Below its window, an air shower's door leaf is closed by two sheet trays, one on each side. Large thin sheets drum when a cart or a foot touches them, and this part has to stop that.

- Trays: 0.8 mm sheet, 411 wide and 824 high, their edges folded inward
- Inner faces: 24.4 mm apart; flat over about 820 mm of the height
- Both outer faces are in plain view and brushed
- The second tray goes on last, and closes the space for good
- Loads: light knocks only
- Needed: 480 a year

Tying the two sheets together along their middle halves each free width, from 411 to about 205 mm, and makes each sheet steady the other.

I fold a Z from 0.8 mm stainless 304, cut by laser. Its depth is 23.4, which leaves 0.5 mm a side for an elastic adhesive that fills gaps. A Z of 24.4 would fill the whole gap and leave no room for adhesive: the glue, or a fold a little too deep, would push the brushed faces out. Each flange is 16 wide, which gives the adhesive a broad strip. The two flanges point opposite ways, so the first tray's strip can be pressed down from the open side.

It is bonded, not welded: spot welds would mark brushed 0.8 mm sheet, and after the second tray is on there is no way in.

The rib is 780 long and stands upright. That leaves about 20 mm at each end, clear of the trays' folded edges, so its length needs no care. It carries no real load, which is why the thinnest sheet is enough.

The part in OpenSCAD (millimetres):

```openscad
// Infill rib. A Z section, bonded upright between the two trays so that they don't drum.

$fn = 96;

LIGHT = 0.8;
LEAF_T = 40;
INFILL_SET = 7;
INFILL_RIB_L = 780;
INFILL_RIB_W = 16;
GLUE = 0.5;  // room for adhesive on each side

inside = LEAF_T / 2 - INFILL_SET - LIGHT - GLUE;  // half the rib's depth

// Points of an arc about a centre, from one angle to another.
function arc(centre, radius, from, to, n = $fn / 4) =
    [for (k = [0 : n])
        let (a = from + (to - from) * k / n)
        centre + radius * [cos(a), sin(a)]];

// Z section of a bent sheet. The inside radii are one thickness.
module folded(t) {
    low = [-2 * t, -inside + 2 * t];
    high = [t, inside - 2 * t];

    polygon(concat(
        [[-INFILL_RIB_W, -inside]],
        arc(low, 2 * t, -90, 0),
        arc(high, t, 180, 90),
        [[INFILL_RIB_W - t, inside - t], [INFILL_RIB_W - t, inside]],
        arc(high, 2 * t, 90, 180),
        arc(low, t, 0, -90),
        [[-INFILL_RIB_W, -inside + t]]
    ));
}

// A section, drawn in y and z, that runs along x.
module length_of(length) {
    rotate([90, 0, 90])
        linear_extrude(height = length, center = true)
            children();
}

length_of(INFILL_RIB_L) folded(LIGHT);
```
